This part closes the sloping front of a laboratory bath and holds its panel. We need 3,000 a year.

Datum: x from the middle, y back from the front's lower edge, z from the bench.

- Shell: 1.5 mm steel, 209 mm wide, z 10 to 87, outside radii 12 above and 8 below. Its open front leans back 35° from y 4.3, z 10; the deck's edge is cut square, at y 58.2.
- Floor: top at z 11.5, 3.5 mm thick, with 3.4 mm holes at x ±81, y 22.
- Panel: 2.5 mm thick, 60 mm up its slope, 195.6 mm wide below, 190.2 above. It rises at 43° from y 15.4, z 32. Keys press it with 4 N.
- Behind the panel, 152 × 46 mm stays open, centred 31.5 mm up its slope.
- A 3 mm sponge cord, squeezed to 2, seals the deck's front edge against spills.
- Pulling the top edge must not free it.
- It encloses 230 V and meets ethanol.

The front has to join a raked steel shell, hold a flatter panel and carry a seal. At 3,000 a year one moulding does all three, in flame-retardant PC-ABS because mains parts lie behind it.

The panel lies 12° flatter than the face, so its upper edge sits 60.5 × sin 12° = 12.6 mm deep. The recess has 2.5 mm walls, and its sides taper 12° to follow the panel. A ledge round the window takes the adhesive and the push of the keys.

A lip enters the shell by 3 mm at the sides, and by 1.8 mm under the deck's square edge, with 0.25 mm play. Behind it, a shelf holds the cord about 2 mm under the deck.

Two ears take screws from below. A pull at the top turns the bezel about them, and after about 0.5 mm the lip jams under the deck. Each ear's boss stands off the face on two walls, which avoids a thick lump behind it. Slides core the ears, across the mould's pull.

CAD program (build123d, mm):

```python
"""Bezel."""

from functools import cache
from math import cos, radians, sin, tan
from build123d import *

SHEET = 1.5
WIDTH = 209
FLOOR = 10
DECK = 87
SHOULDER_R, BILGE_R = 12, 8
RAKE = 35  # of the front, from upright
SCREW_X = 81
PROUD, FACE_WALL, WALL, EDGE_R, DRAFT = 0.5, 3.5, 2.5, 1, 0.6
LIP, LIP_WALL, LIP_PLAY = 3, 2, 0.25
SEAL_GAP = 2
SHELF, SHELF_WALL, SHELF_Z = 8, 1.5, 73  # the cord lies on a shelf, which in the bezel ends under the shoulders
EAR_Y, EAR_H, EAR_WALL = 22, 9, 1.5  # the bezel's ears take screws from below
BEZEL_SCREWS = [(x, EAR_Y) for x in (-SCREW_X, SCREW_X)]
RECESS_W, RECESS_TOP, RECESS_R, RECESS_TAPER = 196, 83, 4, 12
PANEL_Z, PANEL_SLOPE = 32, 43  # the panel's lower edge, and its angle to the bench
LEDGE_WINDOW, LEDGE_WINDOW_Z = (168, 33.5), 51
LEDGE_R = WALL / 2  # where the ledge meets the recess's walls, and on the panel's back to match
BOSS_D, PILOT_D = 6.5, 2.4
PANEL = Plane((0, (PANEL_Z - FLOOR) * tan(radians(RAKE)), PANEL_Z), (1, 0, 0), (0, -sin(radians(PANEL_SLOPE)), cos(radians(PANEL_SLOPE))))
FACE = Plane(PANEL.origin, (1, 0, 0), (0, -cos(radians(RAKE)), sin(radians(RAKE))))
SEAM = FACE.offset(-FACE_WALL)


def across(y):
    """The upright plane at y, facing the front."""
    return Plane.XZ.offset(-y)


def seam_y(z):
    """Where the shell meets the back of the bezel."""
    return (z - FLOOR) * tan(radians(RAKE)) + FACE_WALL / cos(radians(RAKE))


def case_section(inset=0):
    with BuildSketch() as section:
        with Locations((0, FLOOR + inset)):
            Rectangle(WIDTH - 2 * inset, DECK - FLOOR - 2 * inset, align=(Align.CENTER, Align.MIN))
        fillet(section.vertices().group_by(Axis.Y)[-1], SHOULDER_R - inset)
        fillet(section.vertices().group_by(Axis.Y)[0], BILGE_R - inset)
    return section.sketch


@cache
def recess(wall=0):
    """The wedge that is sunk into the bezel's face, down to the ledge under the panel; or its outside with a wall."""
    top = (RECESS_TOP - PANEL_Z) / cos(radians(RAKE)) + wall
    with BuildPart() as wedge:
        with BuildSketch(FACE), Locations((0, top)):
            RectangleRounded(RECESS_W + 2 * wall, top + 20, RECESS_R + wall, align=(Align.CENTER, Align.MAX))
        extrude(amount=16.5 + wall, dir=-FACE.z_dir, taper=RECESS_TAPER)
        split(bisect_by=PANEL.offset(-WALL - wall))
        split(bisect_by=Plane(PANEL.origin - (0, 0, wall)).rotated((1, 0, 0)))
        fillet(wedge.faces().filter_by(PANEL)[0].edges().sort_by(Axis.Z)[1:], LEDGE_R + wall)  # all but the blunt edge at the sill
    return wedge.part


def lip(y, length):
    """The shell's inside, less the play, as a wall that runs from y."""
    with BuildPart() as wall:
        with BuildSketch(across(y)):
            add(case_section(SHEET + LIP_PLAY))
            add(case_section(SHEET + LIP_PLAY + LIP_WALL), mode=Mode.SUBTRACT)
        extrude(amount=-length)
    return wall.part


def shelf(y, length):
    """The wall inside a lip on which the seal lies."""
    way = Vector(0, length, 0).normalized()
    with BuildPart() as wall:
        with BuildSketch(across(y)):
            add(case_section(SHEET + SEAL_GAP))
        extrude(amount=abs(length), dir=way, taper=DRAFT)
        with BuildSketch(across(y + length)):
            add(case_section(SHEET + SEAL_GAP + SHELF_WALL))
        extrude(amount=abs(length), dir=-way, taper=DRAFT, mode=Mode.SUBTRACT)
    return wall.part


def bezel_lip():
    """Goes inside the shell. A pull at the brow turns it about the screws, and so only wedges it under the deck."""
    with BuildPart() as inside:
        add(lip(0, seam_y(DECK) + LIP))
        split(bisect_by=SEAM.offset(-LIP * cos(radians(RAKE))))
        add(shelf(seam_y(SHELF_Z), seam_y(DECK) + SHELF - seam_y(SHELF_Z)).split(Plane((0, seam_y(SHELF_Z), SHELF_Z)).rotated((1, 0, 0))))
        split(bisect_by=SEAM.offset(-SHELF * cos(radians(RAKE))))
        with BuildSketch(across(EAR_Y + BOSS_D / 2)), Locations(*[(x, FLOOR + SHEET) for x, _ in BEZEL_SCREWS]):
            Rectangle(BOSS_D, EAR_H, align=(Align.CENTER, Align.MIN))
        extrude(amount=EAR_Y, taper=-DRAFT)
        split(bisect_by=Plane.XY.offset(FLOOR + SHEET))
        split(bisect_by=SEAM, keep=Keep.BOTTOM)
        add([ear_cores(x) for x, _ in BEZEL_SCREWS], mode=Mode.SUBTRACT)
    return inside.part


def ear_cores(x):
    """The pilot hole, and the window that parts the ear's boss from the face."""
    with BuildPart() as cores:
        with BuildSketch(Plane.XY.offset(FLOOR + SHEET)), Locations((x, EAR_Y)):
            Circle(PILOT_D / 2)
            with Locations((0, -BOSS_D / 2)):
                Rectangle(BOSS_D - 2 * EAR_WALL, EAR_Y, align=(Align.CENTER, Align.MAX))
        extrude(amount=EAR_H + 1, taper=DRAFT)
        split(bisect_by=SEAM, keep=Keep.BOTTOM)
    return cores.part


@cache
def make_bezel():
    with BuildPart() as bezel:
        with BuildSketch(across(seam_y(DECK) + 1)):
            add(case_section(-PROUD))
        extrude(amount=seam_y(DECK) + 2, taper=DRAFT)
        split(bisect_by=FACE, keep=Keep.BOTTOM)
        split(bisect_by=SEAM)
        fillet(bezel.faces().sort_by(Axis(FACE.origin, FACE.z_dir))[-1].edges(), EDGE_R)
        add(bezel_lip())
        add(recess(WALL))
        add(recess(), mode=Mode.SUBTRACT)
        with BuildSketch(Plane.XZ), Locations((0, LEDGE_WINDOW_Z)):
            RectangleRounded(*LEDGE_WINDOW, 3)
        extrude(amount=DECK, dir=(0, 1, 0), taper=-1, mode=Mode.SUBTRACT)
    return bezel.part


result = make_bezel()
```
